The nose camera of a training quadcopter needs a holder that also shields it from knocks. Datum: the rotors' centre on top of the 2 mm frame plate (mm; y aft, z up). The camera is 19 wide and has an M2 thread 4.6 deep in each side, at y = -51, z = 11.8. Its case reaches 5.2 behind that axis and 9.5 above and below; its 14 wide lens barrel reaches 12.4 ahead, and the domed glass in it 13.5. It must tilt by hand from level to 30 degrees up, stop at both ends and stay where it is set. The plate offers 2.2 holes at (±11.3, -63.3) and (±9.3, -40.4), the latter pair for screws from below. A soft cover lies against the sides, with its inner face at x = ±14.4, and is screwed on at y = -34.4, z = 19. Air must pass through to a hot transmitter behind y = -27. Outdoors, -20 to 60 °C; 20,000 a year.

The cheeks must flex a little to clamp the camera yet take blows, so I use PC-ABS at 1.5 mm and mould it in one piece.

An arched mouth 18.6 mm wide passes the 14 mm lens and leaves room round it for air. The hood's sloping face alone does not shield the glass from a branch or post straight ahead: at the height of the camera's axis it lies at y = -61.7, while the level camera's glass reaches y = -64.5, and with some tilt the glass stands up to 3.1 mm proud of it. So both legs are carried forward beside the mouth, from the plate up to z = 22.5, as at full tilt the glass stands proud of the face up to z = 22. Their fronts lie at y = -65.5 at the top and, with the mould's draft, at -65.9 on the plate. A very wide lens may show them at the sides of its picture. That stops a branch lying across the mouth, but not a slim upright post: one 50 mm thick sinks 1.9 mm between the legs, and the level camera's glass lies only 1.2 mm behind their fronts. This weak spot stays, so the lens must be kept as a spare part. Inside each cheek a 5 mm wide pad meets the camera's side. Tightening the two M2 screws draws the cheeks in, and friction holds the tilt. With 2.2 mm between screw head and camera, an M2 x 6 screw engages 3.8 mm of the 4.6 mm thread. A rib under the nose meets the lens barrel at 30 degrees, and two ribs meet the camera's back when it is level.

The front legs stand on 1.9 mm pegs in the plate, so only the two rear bosses need screws. Slots in the roof and slanted vents in the cheeks pass more air. A rear slide and two side slides form what the core cannot.

The part in FreeCAD (millimetres):

```python
"""Camera hood. An arched shield on two legs; its cheeks clamp the camera.

The frame plate's top, the brief's z = 0, lies at z = 35 (DECK) here. The canopy is the soft cover.
"""

import FreeCAD as App
import Part
from FreeCAD import Vector
from math import cos, radians, sin, tan

PLATE_Z, PLATE_T = 33, 2
DECK = PLATE_Z + PLATE_T
M2_CLEAR = 2.2
PILOT_D, BOSS_D, BOSS_H = 1.6, 4.2, 7.5  # for 2 mm thread-forming screws
DRAFT = 1
RAIL_X = 11.3
PRONG_Y = -63.3
CANOPY_WALL = 1.2
CREASE_FRONT = (15.3, -38, 61.3)
CREASE_PEAK = (16.4, 9, 63.2)
SIDE_LEAN = 1.5
CHEEK_FOOT = (19.8, -20, DECK)
CANOPY_SCREW = (-34.4, 54)
HOOD_WALL, HOOD_END = 1.5, -27
HOOD_TOE, HOOD_HEEL, HOOD_CHIN = (12.1, -64.3, DECK), (12.5, HOOD_END, DECK), (11.5, -59.3, 58)
HOOD_NOSE, HOOD_KNEE, HOOD_BACK = (0, -58.3, 62.4), (0, -50, 65.8), (0, HOOD_END, 66.3)
HOOD_NOSE_EDGE, HOOD_KNEE_EDGE, HOOD_BACK_EDGE, HOOD_CREASE = (8.4, -58.3, 61.7), (8.3, -49.6, 65), (8.4, HOOD_END, 65.5), (11.6, -45, 60.4)
ARCH_FOOT, ARCH_R, ARCH_Z = 10.3, 9.3, 51.2
LEG_FRONT = (9, -65.5, 57.5)  # the left leg's inner top corner, ahead of the camera's glass
HOOD_SLOTS, HOOD_SLOT_W, HOOD_SLOT_Y = (-4.6, 0, 4.6), 2.6, -34.6
VENTS = [(-39.5, 44.2, 9), (-39.5, 48.2, 9), (-41, 52.2, 6), (-56.4, 39, 5)]  # y, z, length
VENT_W, VENT_SLANT, PIVOT_RECESS = 1.6, 10, 3.4
HOOD_BOSS, PEG_D, PEG_H = (9.3, -40.4), 1.9, 1.8
PIVOT = (-51, 46.8)
TILT_RANGE = 30
CAMERA_SEAT_X = 11.7
CLAMP_W = 5
STOP_X, STOP_T, STOP_REACH = 7.4, 1.1, (8.6, 10.6)
CAMERA = (19, 20, 19)
CAMERA_BACK = 5.2
LENS_D = 14


def facet(a, b, c, outward=(1, 0, 1)):
    """The plane through three corners, facing out of the shell, as a point and a normal."""
    a, b, c = Vector(*a), Vector(*b), Vector(*c)
    normal = (b - a).cross(c - a).normalize()
    return a, normal if normal.dot(Vector(*outward)) > 0 else normal * -1


def across(corner):
    return (-corner[0], *corner[1:])


def leaning(corner, z):
    """The point of the canopy's side that lies under a corner."""
    return (corner[0] + (corner[2] - z) * tan(radians(SIDE_LEAN)), corner[1], z)


def trimmed(shape, plane, inset=0):
    """The part of a shape that lies behind a plane."""
    point, normal = plane
    block = Part.makeBox(200, 200, 200, Vector(-100, -100, 0))
    block.Placement = App.Placement(point - normal * inset, App.Rotation(Vector(0, 0, 1), normal))
    return shape.cut(block)


def mirrored(shape):
    """A shape of the left side together with its twin on the right."""
    return shape.fuse(shape.mirror(Vector(0, 0, 0), Vector(1, 0, 0))).removeSplitter()


def faceted(facets, inset, low, high):
    """A block between two corners on the left side, cut by each facet and mirrored."""
    size = Vector(*high) - Vector(*low)
    body = Part.makeBox(size.x, size.y, size.z, Vector(*low))
    for plane in facets:
        body = trimmed(body, plane, inset)
    return mirrored(body)


def drafted(x, y, length, width, z, height, draft):
    """A block on a rectangle at z, which widens upwards by the draft."""
    sections = []
    for level, grow in ((z, 0), (z + height, height * tan(radians(draft)))):
        x1, x2 = x - grow, x + length + grow
        y1, y2 = y - grow, y + width + grow
        corners = [Vector(x1, y1, level), Vector(x2, y1, level), Vector(x2, y2, level), Vector(x1, y2, level)]
        sections.append(Part.makePolygon(corners + corners[:1]))
    return Part.makeLoft(sections, True, True)


def boss_section(z, grow):
    """The outline of a screw boss: round inwards, square towards the cheek."""
    x, y = HOOD_BOSS
    r, end = BOSS_D / 2 + grow, x + BOSS_D + grow
    a, b, c, d = Vector(x, y - r, z), Vector(end, y - r, z), Vector(end, y + r, z), Vector(x, y + r, z)
    return Part.Wire([
        Part.LineSegment(a, b).toShape(),
        Part.LineSegment(b, c).toShape(),
        Part.LineSegment(c, d).toShape(),
        Part.Arc(d, Vector(x - r, y, z), a).toShape(),
    ])


def slot(a, b, width, way):
    """A round-ended slot between two centres, extruded along a vector."""
    along = (b - a).normalize() * (width / 2)
    side = way.cross(b - a).normalize() * (width / 2)
    wire = Part.Wire([
        Part.LineSegment(a - side, b - side).toShape(),
        Part.Arc(b - side, b + along, b + side).toShape(),
        Part.LineSegment(b + side, a + side).toShape(),
        Part.Arc(a + side, a - along, a - side).toShape(),
    ])
    return Part.Face(wire).extrude(way)


def pilot(depth, way):
    """A cored pilot hole for a thread-forming screw, from z = 0 up (1) or down (-1)."""
    tip = PILOT_D / 2 - depth * tan(radians(0.6))
    return Part.makeCone(PILOT_D / 2, tip, depth, Vector(0, 0, 0), Vector(0, 0, way))


HOOD_SCREWS = [(s * HOOD_BOSS[0], HOOD_BOSS[1]) for s in (1, -1)]
PEGS = [(s * RAIL_X, PRONG_Y) for s in (1, -1)]
FRONT_SIDE = facet(CREASE_FRONT, CREASE_PEAK, leaning(CREASE_PEAK, DECK))
HOOD_FACETS = [facet(HOOD_TOE, HOOD_HEEL, HOOD_CHIN), facet(HOOD_TOE, across(HOOD_TOE), HOOD_NOSE), facet(HOOD_NOSE, HOOD_KNEE, HOOD_KNEE_EDGE), facet(HOOD_KNEE, HOOD_BACK, HOOD_KNEE_EDGE),
               facet(HOOD_NOSE_EDGE, HOOD_KNEE_EDGE, HOOD_CHIN), facet(HOOD_KNEE_EDGE, HOOD_BACK_EDGE, HOOD_CREASE)]


def hood_hull(inset=0):
    return faceted(HOOD_FACETS, inset, (0, -70, DECK), (20, HOOD_END, 75))


def hood_arch():
    y = PIVOT[0] - CLAMP_W
    left_top, right_top = Vector(-ARCH_R, y, ARCH_Z), Vector(ARCH_R, y, ARCH_Z)
    legs = Part.makePolygon([left_top, Vector(-ARCH_FOOT, y, DECK), Vector(ARCH_FOOT, y, DECK), right_top])
    crown = Part.Arc(right_top, Vector(0, y, ARCH_Z + ARCH_R - 0.2), left_top).toShape()
    return Part.Face(Part.Wire(legs.Edges + [crown])).extrude(Vector(0, -15, 0))


def leg_fronts():
    """Carry both legs ahead of the camera's glass, to meet a branch first."""
    lean = tan(radians(DRAFT))
    point, normal = HOOD_FACETS[1]
    corner = Vector(*LEG_FRONT)
    facets = [HOOD_FACETS[0], (point - normal * (HOOD_WALL / 2), normal * -1), (corner, Vector(-1, 0, lean)), (corner, Vector(0, -1, lean))]
    return faceted(facets, 0, (0, -70, DECK), (20, HOOD_END, LEG_FRONT[2]))


def lens_stop():
    """A rib under the nose, which the lens barrel meets at full tilt"""
    tilt = App.Rotation(Vector(1, 0, 0), -TILT_RANGE)
    normal = tilt.multVec(Vector(0, 0, 1))
    barrel = Vector(0, *PIVOT) + normal * (LENS_D / 2)
    near, far = [barrel + tilt.multVec(Vector(0, -reach, 0)) for reach in STOP_REACH]
    rib = drafted(-STOP_T / 2, far.y, STOP_T, near.y - far.y, near.z, 10, DRAFT)
    rib = trimmed(rib, (barrel, normal * -1))
    return rib.common(hood_hull(HOOD_WALL / 2))


# clamp pad for the camera
pad = drafted(CAMERA[0] / 2 + CLAMP_W / 2 * tan(radians(DRAFT / 2)), PIVOT[0] - CLAMP_W / 2,
              CLAMP_W, CLAMP_W, PIVOT[1] - CLAMP_W / 2, 22, DRAFT / 2)
boss = Part.makeLoft([boss_section(DECK, 0), boss_section(DECK + BOSS_H, BOSS_H * tan(radians(DRAFT)))], True, True)
# the camera's back meets this rib when it looks level
back_stop = drafted(STOP_X, PIVOT[0] + CAMERA_BACK, HOOD_WALL, HOOD_BOSS[1] - PIVOT[0] - CAMERA_BACK - 0.5,
                    DECK + BOSS_H, -BOSS_H, DRAFT)
left = boss.fuse(back_stop).removeSplitter().fuse(pad)
left = left.common(hood_hull(HOOD_WALL / 2))
cheek_x = HOOD_CHIN[0] - HOOD_WALL / 2
left = left.fuse(Part.makeCone(BOSS_D / 2 + 0.2, BOSS_D / 2 - 0.1, CHEEK_FOOT[0] - cheek_x,
                               Vector(cheek_x, *CANOPY_SCREW), Vector(1, 0, 0)))
left = trimmed(left, FRONT_SIDE, CANOPY_WALL)
left = left.fuse(Part.makeCone(PEG_D / 2 - 0.15, PEG_D / 2, PEG_H, Vector(*PEGS[0], DECK - PEG_H)))
left = mirrored(left)

hood = hood_hull().cut(hood_hull(HOOD_WALL))
hood = hood.fuse(leg_fronts()).removeSplitter()
hood = hood.cut(hood_arch())
hood = hood.fuse(left).removeSplitter()
hood = hood.fuse(lens_stop()).removeSplitter()

cuts = []
for y, z, length in VENTS:
    reach = (length - VENT_W) / 2
    dy, dz = reach * cos(radians(VENT_SLANT)), -reach * sin(radians(VENT_SLANT))
    cuts.append(slot(Vector(-20, y - dy, z - dz), Vector(-20, y + dy, z + dz), VENT_W, Vector(40, 0, 0)))
cuts.append(Part.makeCylinder(M2_CLEAR / 2, 40, Vector(-20, *PIVOT), Vector(1, 0, 0)))
cuts.append(Part.makeCylinder(PILOT_D / 2, 40, Vector(-20, *CANOPY_SCREW), Vector(1, 0, 0)))
for s in (1, -1):
    seat = Vector(s * CAMERA_SEAT_X, *PIVOT)
    cuts.append(slot(seat, seat + Vector(0, 0, PIVOT_RECESS), BOSS_D, Vector(s * HOOD_WALL, 0, 0)))
for x in HOOD_SLOTS:
    reach = HOOD_END - HOOD_SLOT_Y - HOOD_SLOT_W / 2
    cuts.append(slot(Vector(x, HOOD_END - reach, HOOD_NOSE[2]), Vector(x, HOOD_END + reach, HOOD_NOSE[2]),
                     HOOD_SLOT_W, Vector(0, 0, 10)))
for x, y in HOOD_SCREWS:
    cuts.append(pilot(BOSS_H - 0.9, 1).translated(Vector(x, y, DECK)))
for tool in cuts:
    hood = hood.cut(tool)

result = hood.removeSplitter()
Part.show(result)
```
